- Joins the spinning magnet ring of a drone motor to its shaft. The propeller hub is bolted on top.
- Datum: the ring's end face, z toward the propeller, in mm.
- Ring: steel, 156 outside, 152 bore; its top 6 of bore is free.
- Shaft: flange face, 42 across, at z = 18. Its 12 diameter spigot stands 10 higher, and the propeller hub needs at least 5 of that.
- Four M5 screws on a 32 circle clamp hub, cap and flange.
- Still windings reach z = -2, out to radius 70.
- Torque 23 N m, 2,800 rpm. The magnets run 0.6 from the stator, so the ring must stay centred.
- Cooling air enters from the ring's open end and must get out.
- Half the motors hang upside down. Rain and frost.
- 480 a year.

The ring must run true within a 0.6 mm gap, so the cap is turned: its spigot and its 12 mm bore share one axis. 6061 keeps the spinning mass low.

A press fit in the ring would fail in frost. Over 40 degrees of cooling, aluminium shrinks 0.07 mm more than steel across 152 mm. The 4 mm spigot is therefore made 0.08 mm smaller than the bore and bonded.

From the ring a 3.5 mm skirt rises to a shallow cone, which is stiffer against wobble than a flat disc. The middle is 4 mm thick where the screws clamp it, and that leaves 6 mm of shaft spigot for the propeller hub.

Eighteen 6 mm holes through the skirt let the turning bell fling out the warm air. When the motor hangs, the cap becomes a cup. Four 4 mm holes at radius 33, outside the shaft's flange, drain it.

The model, in CadQuery:

```python
"""Bell cap. Here z counts from the axis of the drone's arm, so the ring's end face lies at z = 86."""

import math
import cadquery as cq

CLEAR = {2: 2.4, 3: 3.4, 4: 4.5, 5: 5.5, 6: 6.6, 8: 9, 10: 10.2}
LEAD_IN = 0.5
BELL_D, FLUX_BORE, FLUX_Z, CAP_SPIGOT, CAP_RIM_Z, CAP_Z, CAP_T = 156, 152, (60, 86), 4, 97, 108, 4
OUTLETS, OUTLET_D, OUTLET_Z, DRAINS, DRAIN_D, DRAIN_R = 18, 6, 92, 4, 4, 33  # the turning bell draws air through the stator and flings it out
SPIGOT_D = 12
PROP_PCD = 32
PROP_BOLTS = [(x * PROP_PCD / math.sqrt(8), y * PROP_PCD / math.sqrt(8)) for x in (-1, 1) for y in (-1, 1)]


def half_section(*points):
    """The sketch of a turned piece, as (radius, z) corners."""
    return cq.Workplane("XZ").polyline(points).close()


out, spigot, low, inner = BELL_D / 2, FLUX_BORE / 2 - 0.04, FLUX_Z[1] - CAP_SPIGOT, FLUX_BORE / 2 - 1.5
cap = half_section(
    (inner, low), (spigot - LEAD_IN, low), (spigot, low + LEAD_IN), (spigot, FLUX_Z[1]), (out, FLUX_Z[1]), (out, CAP_RIM_Z - 1), (out - 1, CAP_RIM_Z), (26, CAP_Z),
    (SPIGOT_D / 2, CAP_Z), (SPIGOT_D / 2, CAP_Z - CAP_T), (32, CAP_Z - CAP_T), (inner, CAP_RIM_Z - 1.6),
).revolve(360, (0, 0, 0), (0, 1, 0))

cap = cap.cut(cq.Workplane("XY").pushPoints(PROP_BOLTS).circle(CLEAR[5] / 2).extrude(2 * CAP_Z))

outlet = cq.Workplane("YZ", origin=(out, 0, OUTLET_Z)).circle(OUTLET_D / 2).extrude(5, both=True)
for i in range(OUTLETS):
    cap = cap.cut(outlet.rotate((0, 0, 0), (0, 0, 1), (i + 0.5) * 360 / OUTLETS))

# rain runs out of a hanging bell
cap = cap.cut(cq.Workplane("XY").polarArray(DRAIN_R, 180 / DRAINS, 360, DRAINS).circle(DRAIN_D / 2).extrude(2 * CAP_Z))

result = cap
```
